The rear shield closes a 58 mm square servomotor and carries its rear bearing, brake and resolver. Heights run forward from its rear face, angles from x as seen from the front.

The housing meets it at 13 mm with a 49 mm bore, four M3 screws at (-13.5, 25) mm and every 90 degrees, and a 3 mm dowel at (-25, 13.5). A 26 x 8 mm bearing starts at 6.5 mm. The brake's back lies at 16 mm; its 1.5 mm spigot enters the bearing seat. Three M3 screws at 1, 121 and 241 degrees and a dowel at 181 degrees, all on radius 16.5, take its 1.3 Nm.

The 41.5 mm resolver sinks in 2.5 mm, under M3 clamps at radius 24.4, 83 and 263 degrees. Seven leads pass at radius 26.4, 61 degrees. A bracket needs M4 at (-25, 3) and (-25, -7), an earth lead M3 at (25, -10). Four M5 motor screws with 8.5 mm heads go in from the rear past its corners, on a 63 mm circle at 45 degrees and every 90 degrees. 600 a year.

Resolver and bearing must share one axis, so both seats are turned in a 6061-T6 slug before the outline is milled.

The resolver seat is 41.53 mm wide and 2.5 mm deep. A 4 mm web with a 21 mm bore separates it from the bearing seat. The shield ends at 15.8 mm, 0.2 mm short of the brake's back, so the brake's spigot clamps the bearing's outer ring before anything else touches.

The brake screws go in from the rear, with heads sunk below the resolver's floor. Three of the housing screws are sunk as well. The fourth hole, at (25, 13.5), is left plain so that a longer screw can also hold a stay for the bracket.

The leads pass a 7 mm hole in a 4 mm floor. In front of it a slot 7.6 mm wide leads them inward to the housing wall and further in to the brake. A 2.5 mm hump thickens the outline above this pocket.

The part in CadQuery (millimetres):

```python
"""Rear shield."""

import math
import cadquery as cq

PILOT_PLAY = 0.03
PITCH = {2.5: 0.45, 3: 0.5, 4: 0.7, 5: 0.8}
CLEAR = {2.5: 2.9, 3: 3.4, 4: 4.5, 5: 5.5, 6: 6.6}
DRILL_POINT = 140
SPOT_D, SPOT_DEPTH = 6, 3.5  # counterbore for an M3 head
DOWEL_D, DOWEL_SLIP, DOWEL_TIGHT = 3, 3.04, 2.98
FRAME = 58
MOTOR_PCD = 63
RECESS_R = 4.6
PAD_R = 1.2
BOLT_XY = MOTOR_PCD / 2 * math.cos(math.radians(45))
PAD = BOLT_XY - RECESS_R  # half the flat between two corner recesses
SHIELD_L = 13
SPIGOT_L = 3
HOUSING_BORE = 49
TIE_XY = (-13.5, 25)
REAR_DOWEL = (-25, 13.5)
SHIELD_DOWEL_L = 10
HUMP_FROM, HUMP_H, HUMP_L, HUMP_R = 7.5, 2.5, 10.5, 2.4
LEAD_ANGLE = 61
LEAD_R = 26.4
LEAD_D = 7
LEAD_IN_R, LEAD_POCKET, LEAD_FLOOR = 18.5, 7.6, 4  # pocket in front of the lead hole
EARTH_XY = (25, -10)
SMALL_THREAD = 6.5
REAR_BEARING = (10, 26, 8)
YOKE_SPIGOT = 1.5
YOKE_STANDOFF = 0.2
COIL_R = 16.5
YOKE_DOWEL_L = 8
RESOLVER_D = 41.5
RESOLVER_SUNK = 2.5
CLAMP_R = 24.4
CLAMP_ANGLE = 83
BRACKET_SCREWS, BRACKET_THREAD = [(25, 3), (25, -7)], 7.7
Y_YOKE = SHIELD_L + SPIGOT_L
Y_REAR_BEARING = Y_YOKE - YOKE_SPIGOT - REAR_BEARING[2]


def turn_xy(point, angle):
    c, s = math.cos(math.radians(angle)), math.sin(math.radians(angle))
    return (c * point[0] - s * point[1], s * point[0] + c * point[1], *point[2:])


def polar(radius, angle):
    return turn_xy((radius, 0), angle)


def around(point, count, first=0):
    return [turn_xy(point, first + k * 360 / count) for k in range(count)]


TIE_HOLES = around(TIE_XY, 4)
*SUNK_TIES, STAY_TIE = TIE_HOLES  # at the rear, one of them also holds the bracket's stay
YOKE_HOLES = around((COIL_R, 0), 3, LEAD_ANGLE + 60)
CLAMP_HOLES = around((CLAMP_R, 0), 2, CLAMP_ANGLE)
BRACKET_TAPS = [(-x, y) for x, y in BRACKET_SCREWS]
YOKE_DOWEL = polar(COIL_R, LEAD_ANGLE + 120)


def chamfered(corners):
    """The points (radius, z) of a turned section, with its chamfers cut."""
    plain = [cq.Vector(c[0] / 2, c[1]) for c in corners]
    points = []
    for k, (corner, here) in enumerate(zip(corners, plain)):
        ends = [here + (plain[n % len(plain)] - here).normalized() * corner[2] for n in (k - 1, k + 1)] if corner[2:] else [here]
        points += [(p.x, p.y) for p in ends]
    return points


def turned(corners):
    """A solid turned about Z from corners (diameter, z) or (diameter, z, chamfer)."""
    return cq.Workplane("XZ").polyline(chamfered(corners)).close().revolve(360, (0, 0, 0), (0, 1, 0))


def rounded(corners, height):
    """A prism from corners (x, y) or (x, y, radius)."""
    body = cq.Workplane("XY").polyline([c[:2] for c in corners]).close().extrude(height)
    for x, y, radius in [c for c in corners if c[2:]]:
        body = body.edges(cq.selectors.NearestToPointSelector((x, y, height / 2))).fillet(radius)
    return body


def point_depth(d):
    return d / 2 / math.tan(math.radians(DRILL_POINT / 2))


def pilot_hole(d, depth):
    """Diameter and depth of the drilled hole under a thread."""
    return d - PITCH[d], depth + 3 * PITCH[d]


def blind_hole(d, depth, drill_d, drill_depth):
    """A tapped or reamed hole that goes down from z = 0, with the drill's end beneath it."""
    return turned([(0, 0), (d, 0), (d, -depth), (drill_d, -depth), (drill_d, -drill_depth), (0, -drill_depth - point_depth(drill_d))]).val()


def tapped(d, depth):
    return blind_hole(d, depth, *pilot_hole(d, depth))


def reamed(d, depth):
    return blind_hole(d, depth, DOWEL_D - 0.2, depth + 1)


def on_face(body, points, z, up=True):
    """Places for holes in the body's face at z that looks to the output (up) or to the rear."""
    face = cq.Workplane("XY" if up else "YX", origin=(0, 0, z))
    return body.copyWorkplane(face).pushPoints([(x, y) if up else (y, x) for x, y in points])


FRAME_CORNER = [(FRAME / 2, PAD, PAD_R), (PAD, PAD, RECESS_R), (PAD, FRAME / 2, PAD_R)]
FRAME_OUTLINE = [turn_xy(c, 90 * k) for k in range(4) for c in FRAME_CORNER]
HUMP = [(PAD, FRAME / 2 + HUMP_H, PAD_R), (HUMP_FROM, FRAME / 2 + HUMP_H, HUMP_R), (HUMP_FROM, FRAME / 2)]
SHIELD_OUTLINE = FRAME_OUTLINE[:2] + HUMP + FRAME_OUTLINE[3:]
BLANK_D = 76  # the round that the square flanges are cut from
SHIELD_DOWEL_DEPTH = SHIELD_DOWEL_L / 2 + 0.5
REAR_SPIGOT, RESOLVER_SEAT, REAR_BORE = HOUSING_BORE - PILOT_PLAY, RESOLVER_D + PILOT_PLAY, 21
SHIELD_END, YOKE_DOWEL_DEPTH = Y_YOKE - YOKE_STANDOFF, YOKE_DOWEL_L / 2 + 0.5
REAR_SHIELD = [
    (BLANK_D, 0), (BLANK_D, SHIELD_L), (REAR_SPIGOT, SHIELD_L), (REAR_SPIGOT, SHIELD_END, 0.5),
    (REAR_BEARING[1], SHIELD_END, 0.5), (REAR_BEARING[1], Y_REAR_BEARING), (REAR_BORE, Y_REAR_BEARING), (REAR_BORE, RESOLVER_SUNK),
    (RESOLVER_SEAT, RESOLVER_SUNK), (RESOLVER_SEAT, 0, 0.3),
]

part = turned(REAR_SHIELD).intersect(rounded(SHIELD_OUTLINE, Y_YOKE))

# the hump ends short of the seam
part = part.cut(
    cq.Workplane("XY")
    .box(FRAME, FRAME, SHIELD_L, centered=(True, False, False))
    .translate((0, FRAME / 2, HUMP_L))
)

# pocket in which the leads gather
part = part.cut(
    cq.Workplane("XY", origin=(*polar((LEAD_IN_R + LEAD_R) / 2, LEAD_ANGLE), LEAD_FLOOR))
    .slot2D(LEAD_R - LEAD_IN_R + LEAD_POCKET, LEAD_POCKET, LEAD_ANGLE)
    .extrude(Y_YOKE)
)
part = on_face(part, [polar(LEAD_R, LEAD_ANGLE)], 0, False).hole(LEAD_D, LEAD_FLOOR)

part = on_face(part, [STAY_TIE], 0, False).hole(CLEAR[3])
part = on_face(part, SUNK_TIES, 0, False).cboreHole(CLEAR[3], SPOT_D, SPOT_DEPTH)
part = on_face(part, YOKE_HOLES, RESOLVER_SUNK, False).cboreHole(CLEAR[3], SPOT_D, SPOT_DEPTH)

part = on_face(part, CLAMP_HOLES + [EARTH_XY], 0, False).cutEach(lambda loc: tapped(3, SMALL_THREAD).moved(loc), True)
part = on_face(part, BRACKET_TAPS, 0, False).cutEach(lambda loc: tapped(4, BRACKET_THREAD).moved(loc), True)
part = on_face(part, [REAR_DOWEL], SHIELD_L).cutEach(lambda loc: reamed(DOWEL_SLIP, SHIELD_DOWEL_DEPTH).moved(loc), True)
part = on_face(part, [YOKE_DOWEL], SHIELD_END).cutEach(lambda loc: reamed(DOWEL_TIGHT, YOKE_DOWEL_DEPTH).moved(loc), True)

result = part
```
